This is the lower handle and frame of a plier-type rivet nut tool. Positions are from the pivot axis, with the handle level.

- A 5.5 mm pivot pin crosses it. A lever 16.2 mm wide swings 30 degrees inside it.
- A nose sleeve stands below, its axis 11 mm ahead. Its 12.5 mm spigot enters from underneath, and its 16 mm shoulder seats 18.5 mm below the pivot, pushing up with 9 kN.
- The pin pushes down with 9.65 kN.
- A stop screw with a 4.8 mm flat tip lands on it. Contact runs from 32 mm behind and 14.3 mm below, with the screw upright, to 36 mm behind and 13.5 mm below, with the screw leaning 23 degrees.
- A hand squeezes with 650 N, centred 147 mm behind. The end is at most 200 mm behind.
- Damp workshops; 50,000 a year.
- The press's side tools cut but cannot form.

The load path is a floor, two cheeks and a long tail, which one folded channel gives. I use 2 mm C45, hardened to 45 HRC after forming and powder coated. The pin bears on 2 × 2 × 5.5 = 22 mm², or 439 MPa, too much for mild steel.

The channel is 21 mm wide outside and 17 inside, leaving 0.4 mm a side for the lever and the coat. The inside bend radius is one thickness, so the floor keeps 13 mm of flat around the 12.75 mm hole. That takes two forming hits with an anneal between. A hole of the spigot's own size would close to 12.38 mm under 0.06 mm of coat, and the sleeve wouldn't enter. Pierced at 12.75 mm and coated, it leaves 0.13 mm of play. The cheeks rise 32.5 mm; the tail is 12.5 mm deep and turns round-backed for the hand.

The screw's landing is a dimple pressed into the floor, since the side tools cannot form one in a cheek. Its flat is 7 mm long and tilted 11 degrees, midway between the screw's two extremes. A slanted slot is pierced through the near cheek.

The part in build123d (millimetres):

```python
"""Body. x runs back from the pivot axis, z up from the floor's underside; the pivot is at z = 18.5."""

from functools import cache
from math import radians, tan
from build123d import *

ARM = 11  # pivot to the nose sleeve's axis
PLAY = 0.2
EDGE = 0.5
SHEET = 2
BEND = 1  # inside radius, in thicknesses: tight bends bring the sleeve's thrust close to the body's cheeks
BODY_W, BODY_DEPTH, BODY_PIVOT, BODY_SAG = 21, 12.5, 18.5, 1.5  # sag: of the tail's round back past the flat one
BODY = (BODY_W, BODY_SAG, SHEET)
TAPER_X, TIP_X, TIP_R, SPLAY = 86, 191, 18, 2.3
BLEND = [(106, 0, 0), (110, 0, 0.1), (114, 0, 0.4), (118, 0.1, 0.6), (122, 0.4, 0.5), (126, 0.8, 0.2), (130, 0.97, 0), (134, 1, 0)]  # x, roundness, swell
FRONT_X, CHEEK_X, CHEEK_H, CHEEK_R, THROAT_R = -22.5, 17, 32.5, 10, 14
DENT_AT, DENT_ANGLE, DENT_L, DENT_W, DENT_R = (25, 8.6), 45, 9.5, 4, 1
PIN_D = 5.5
SPIGOT_HOLE_D = 12.75  # before coating; 0.06 of coat all round leaves the sleeve's 12.5 spigot 0.13 of play
PAD_X, PAD_H, PAD_L, PAD_W, PAD_SLOPE, PAD_R = 34, 2.6, 9.5, 5.5, 45, 1  # an oblong dimple in the body's floor, on whose flat the screw lands
PAD_TILT = 11  # so the screw meets it within the angle of friction at every setting


def edge_height(depth, x):
    """Of a handle's wall, where it tapers."""
    return depth - (x - TAPER_X) * tan(radians(SPLAY))


def tail(depth, grow=0):
    return [(TIP_X + grow, edge_height(depth + grow, TIP_X + grow), TIP_R + grow), (TIP_X + grow, -TIP_R, 0)]


BODY_SIDE = [(FRONT_X, -TIP_R, 0), (FRONT_X, CHEEK_H, CHEEK_R), (CHEEK_X, CHEEK_H, CHEEK_R),
             (CHEEK_X + CHEEK_H - BODY_DEPTH, BODY_DEPTH, THROAT_R), (TAPER_X, BODY_DEPTH, 0), *tail(BODY_DEPTH)]


def side(corners):
    """A side outline, right across a handle."""
    with BuildPart() as slab:
        with BuildSketch(Plane.XZ) as outline:
            Polygon(*[c[:2] for c in corners], align=None)
            for x, z, radius in corners:
                if radius:
                    fillet(outline.vertices().sort_by_distance((x, z))[0], radius)
        extrude(amount=BODY_W, both=True)
    return slab.part


def u_section(x, width, radius, z, draft):
    """The outline of a channel across x, its back at z."""
    top = CHEEK_H + 10
    low, high = (width / 2 + (h - BODY_DEPTH) * tan(radians(draft)) for h in (z, top))
    with BuildSketch(Plane.YZ.offset(x)) as section:
        Polygon((-low, z), (low, z), (high, top), (-high, top), align=None)
        fillet(section.vertices().group_by(Axis.Y)[0], radius)
    return section.sketch.face()


@cache
def form(handle, inset=0, draft=0):
    """The solid within a handle's outer face, moved in by inset: flat back, blend, round tail."""
    width, sag, sheet = handle
    flat, full = (BEND + 1) * sheet - inset, width / 2 - EDGE - inset
    blend = [u_section(x, width - 2 * inset, flat + part * (full - flat), inset - part * sag - swell, draft) for x, part, swell in BLEND]
    with BuildPart() as bar:
        loft(blend)
        extrude(blend[0], BLEND[0][0] - FRONT_X + 10, dir=(-1, 0, 0))
        extrude(blend[-1], TIP_X - BLEND[-1][0] + 10, dir=(1, 0, -tan(radians(SPLAY))))
    return bar.part


@cache
def body_form(inset):
    """The body's form, with the stop screw's dimple."""
    walls = 2 * (SHEET - inset) * tan(radians(PAD_SLOPE / 2))
    with BuildPart() as pad:
        with BuildSketch(Plane(Location((PAD_X, 0, SHEET + PAD_H), (0, -PAD_TILT, 0))).offset(inset - SHEET)):
            SlotOverall(PAD_L - walls, PAD_W - walls)
        extrude(amount=-2 * PAD_H, taper=PAD_SLOPE - 90)
        fillet(pad.faces().sort_by(Axis.Z)[-1].edges(), PAD_R + inset)
    with BuildPart() as bar:
        add(form(BODY, inset))
        add(pad.part, mode=Mode.SUBTRACT)
        fillet(bar.edges(Select.NEW), PAD_R + SHEET - inset)
    return bar.part


@cache
def make_body():
    with BuildPart() as body:
        add(body_form(0))
        add(body_form(SHEET), mode=Mode.SUBTRACT)
        add(side(BODY_SIDE), mode=Mode.INTERSECT)
        with Locations(Plane.XZ * Pos(0, BODY_PIVOT)):
            Cylinder((PIN_D + PLAY) / 2, BODY_W, mode=Mode.SUBTRACT)
        with Locations((-ARM, 0)):
            Hole(SPIGOT_HOLE_D / 2)
        with BuildSketch(Plane.XZ), Locations(DENT_AT):
            RectangleRounded(DENT_L, DENT_W, DENT_R, rotation=DENT_ANGLE)
        extrude(amount=BODY_W, mode=Mode.SUBTRACT)
    return body.part


result = make_body()
```
